This is the fixed half of a capacitive pressure sensor. It faces a diaphragm that is free over 38 mm and bows toward it, most in the middle. The circuit compares the capacitance at the middle with that of a zone around it: about 10 pF each at rest, alike within 2 pF. A third lead, at drive potential, screens the outer edge.

Datum is the plane where the part is supported, from below, between radius 17.8 and 20.8. The housing bore is 42 mm. Below the datum the part passes through a 35.6 mm opening, and the diaphragm lies at -3.8 mm; the gap to it must be 0.25 mm. From above, 75 N presses at +3.0 mm, outside radius 17.8.

Three spring contacts, 1.6 mm across, end at +3.02 mm, at radius 0, 9.5 and 14. Their angle to your part is random. High vacuum, baked; 10,000 a year.

The body has to insulate, stay stiff and give off no gas, so it is alumina, pressed and fired with its holes, then ground on lip and faces. The lip is 41.9 mm across and 3 mm thick. The 35 mm nose reaches 3.53 mm below it; with 0.02 mm of printed metal that leaves the 0.25 mm gap.

The front carries a 19.2 mm centre electrode, a ring from 20 to 27.4 mm and a guard from 28.2 to 35 mm, parted by 0.4 mm. Area over gap gives 10.2 and 9.7 pF. The centre sees about 77% of the diaphragm's middle stroke and the ring 37%, which is the signal.

Since the contacts' angle is random, the tracks on the back are round: a 14 mm spot, then rings of 16 to 23 and 24.4 to 34 mm. Three 1 mm holes, coated inside, join the electrodes to their tracks, one hole each.

CAD program (OpenSCAD, mm):

```openscad
// Electrode disc. The electrodes are a metal film, fired on the ground face. Coated holes join them to round tracks on the back,
// which the contact springs meet however disc and lid are turned. The film in the holes and up the side is not drawn
// z = 0 is the ceramic's front face, under its film; the brief's datum, the underside of the lip, is at z = 3.53

$fn = 192;
eps = 0.01;

function polar(radius, angle) = [radius * cos(angle), radius * sin(angle)];

GAP = 0.25;
LEDGE_H = 1.2;
CLAMP_T = 2;
PAD_H = 0.5;
SHIM_T = 0.1;
DISC_D = 35;
LIP_D = 41.9;
LIP_T = 3;
FILM_T = 0.02;
ELECTRODES = [[19.2, 0], [27.4, 20], [DISC_D, 28.2]];
TRACKS = [[14, 0], [23, 16], [34, 24.4]];  // on the disc's back
VIA_HOLE = 1;
VIAS = [polar(4, 270), polar(10.7, 30), polar(16, 150)];
LIP_FROM = LEDGE_H + CLAMP_T + PAD_H + SHIM_T;
DISC_FROM = GAP + FILM_T;
DISC_H = LIP_FROM + LIP_T - DISC_FROM;

// The bare disc, before its via holes
module ceramic() {
    cylinder(d = DISC_D, h = DISC_H);
    translate([0, 0, DISC_H - LIP_T])
        cylinder(d = LIP_D, h = LIP_T);
}

// Rings of film, sunk into the disc by eps
module film(rings) {
    linear_extrude(FILM_T + eps)
        for (ring = rings)
            difference() {
                circle(d = ring[0]);
                if (ring[1] > 0)
                    circle(d = ring[1]);
            }
}

difference() {
    union() {
        ceramic();
        translate([0, 0, -FILM_T])
            film(ELECTRODES);
        translate([0, 0, DISC_H - eps])
            film(TRACKS);
    }
    for (via = VIAS)
        translate([via[0], via[1], -DISC_H])
            cylinder(d = VIA_HOLE, h = 3 * DISC_H);
}
```
